This pulley turns a robot's tool: a belt drives it, and it drives the spline nut through which the tool's shaft slides.

Datum: the nut's lower face, on the shaft's axis.
- Nut: 37.96 mm body above, held in two rows of balls 22 and 33 mm up, whose fixed ring begins at 17 mm; four M4 threads, 8 mm deep, on a 30 mm circle in the lower face.
- Shaft: 20 mm, slides through.
- Belt: 5GT, 20 mm wide, middle 3.5 mm above the datum; 40 teeth for the ratio. It is too short to be lifted over a flange, so the pulley goes up into it from below.
- At the top of the stroke a collar on the shaft strikes a 3 mm rubber ring, 36 mm wide, whose lower face must lie 27.5 mm below the datum. The lift can push with 450 N.
- A cover's floor, with a 40 mm hole, begins 25.5 mm below the datum.
- Torque peak 16 N m. 1,500 a year.

Sixteen newton metres on 40 teeth of 5 mm pitch is a 503 N belt pull, so I want the belt close to the nut's bearings. The pulley is cupped: a 38 mm recess, 14.5 mm deep, slips over the nut and centres on it. Hung wholly below the nut, the belt would sit about 14 mm further from the bearings.

The toothed part is 22 mm long, 1 mm over the belt on each side, and has no flange, so it slides up into the belt.

Below it a 42 mm nose reaches down to 24.5 mm, 1 mm above the cover's floor. The rubber ring is bonded to its end, and the collar's blow passes straight up into the nut. The bore is 20.8 mm, clear of the shaft.

Four M4 screws sit deep in the nose, with 10 mm of metal under their heads. At 3 kN each they hold 1.8 kN by friction, against 1.07 kN at the peak. It is turned from ready-toothed 6061 bar.

CAD program (build123d, mm):

```python
"""Roll pulley."""

import math
from collections import namedtuple
from functools import cache
from build123d import *

def circle(pcd, count, start=0, x=0):
    """Places on a bolt circle."""
    turns = [math.radians(start + 360 * k / count) for k in range(count)]
    return [(x + pcd / 2 * math.cos(a), pcd / 2 * math.sin(a)) for a in turns]


CLEAR = {3: 3.4, 4: 4.5, 5: 5.5, 6: 6.6, 8: 9, 10: 11}
LEAD_IN = 0.5
Z_SNOUT = 344.5
NUT_D = 38
Z_SPLINE_NUT = 372
SPLINE_NUT_SCREWS = circle(30, 4)
NOSE_D = 42
NOSE_BORE = 20.8
BUMPER_T = 3
Profile = namedtuple("Profile", "pitch line back depth bottom flank offset edge")  # pitch line over the tips, and the belt's back over that; the gap's depth and arcs
GT5 = Profile(5, 0.57, 1.32, 1.93, 1.44, 2.54, 1.03, 0.42)
Belt = namedtuple("Belt", "profile large small teeth width z")
SECOND_BELT = Belt(GT5, 40, 16, 57, 20, 375.5)


def pitch_radius(belt, teeth):
    return teeth * belt.profile.pitch / (2 * math.pi)


def at(z, places, under=False):
    """Locations on a level face that looks up, or down."""
    return [Location((x, y, z), (180 * under, 0, 0)) for x, y in places]


def chamfered(profile):
    """A turned profile of (radius, z); a third number chamfers that corner."""
    out = []
    for k, corner in enumerate(profile):
        for other in (profile[k - 1], profile[(k + 1) % len(profile)]) if len(corner) > 2 else ():
            part = corner[2] / math.dist(corner[:2], other[:2])
            out.append(tuple(a + (b - a) * part for a, b in zip(corner[:2], other[:2])))
        out += [corner] * (len(corner) == 2)
    return out


def half_section(profile):
    """The sketch that is revolved about z."""
    with BuildSketch(Plane.XZ) as section:
        with BuildLine():
            Polyline(*chamfered(profile), close=True)
        make_face()
    return section.sketch


def crossing(first, a, second, b):
    """The point at distance a from first and b from second, to the right of the line between them."""
    span = second - first
    along, way = (a * a - b * b + span.length**2) / (2 * span.length), span.normalized()
    return first + way * along + Vector(way.Y, -way.X) * math.sqrt(a * a - along * along)


def tip_radius(belt, teeth):
    return pitch_radius(belt, teeth) - belt.profile.line


@cache
def toothed(belt, teeth):
    """The section of a GT pulley: each gap has a round bottom, two flared flanks and rounded edges. A tooth points along +x."""
    gt, tip, step = belt.profile, tip_radius(belt, teeth), 360 / teeth
    bottom = Vector(tip - gt.depth + gt.bottom, 0)  # the centres of the three arcs, for a gap on +x
    flank = bottom + Vector(math.sqrt((gt.flank - gt.bottom) ** 2 - gt.offset**2), -gt.offset)
    edge = crossing(flank, gt.flank + gt.edge, Vector(), tip - gt.edge)
    half = [flank + (bottom - flank).normalized() * gt.flank, flank + (edge - flank).normalized() * gt.flank, edge.normalized() * tip]
    ends = [*[Vector(p.X, -p.Y) for p in half[::-1]], *half]
    points = [p.rotate(Axis.Z, (k + 0.5) * step) for k in range(teeth) for p in ends]
    radii = [-gt.edge, gt.flank, gt.bottom, gt.flank, -gt.edge, -tip] * teeth
    with BuildSketch() as section:
        make_face([RadiusArc(a, b, radius, mode=Mode.PRIVATE).edge() for a, b, radius in zip(points, points[1:] + points[:1], radii)])
    return section.sketch


def rim(belt):
    """A radius just outside the teeth of a belt's large pulley."""
    return tip_radius(belt, belt.large) + 0.5


ROLL_TOP, ROLL_LOW = (SECOND_BELT.z + side * (SECOND_BELT.width / 2 + 1) - Z_SPLINE_NUT for side in (1, -1))
ROLL_NOSE, ROLL_WEB, ROLL_COUNTERBORE = Z_SNOUT + BUMPER_T - Z_SPLINE_NUT, 10, 7.5
ROLL_PULLEY_PROFILE = [(NOSE_BORE / 2, ROLL_NOSE), (NOSE_D / 2, ROLL_NOSE, LEAD_IN), (NOSE_D / 2, ROLL_LOW), (rim(SECOND_BELT), ROLL_LOW), (rim(SECOND_BELT), ROLL_TOP),
                       (NUT_D / 2, ROLL_TOP, LEAD_IN), (NUT_D / 2, 0), (NOSE_BORE / 2, 0)]

with BuildPart() as pulley:
    extrude(toothed(SECOND_BELT, SECOND_BELT.large), 1 - ROLL_NOSE, both=True)
    revolve(half_section(ROLL_PULLEY_PROFILE), Axis.Z, mode=Mode.INTERSECT)
    with Locations(*at(ROLL_NOSE, SPLINE_NUT_SCREWS, under=True)):
        CounterBoreHole(CLEAR[4] / 2, ROLL_COUNTERBORE / 2, -ROLL_NOSE - ROLL_WEB, -ROLL_NOSE)

result = pulley.part
```
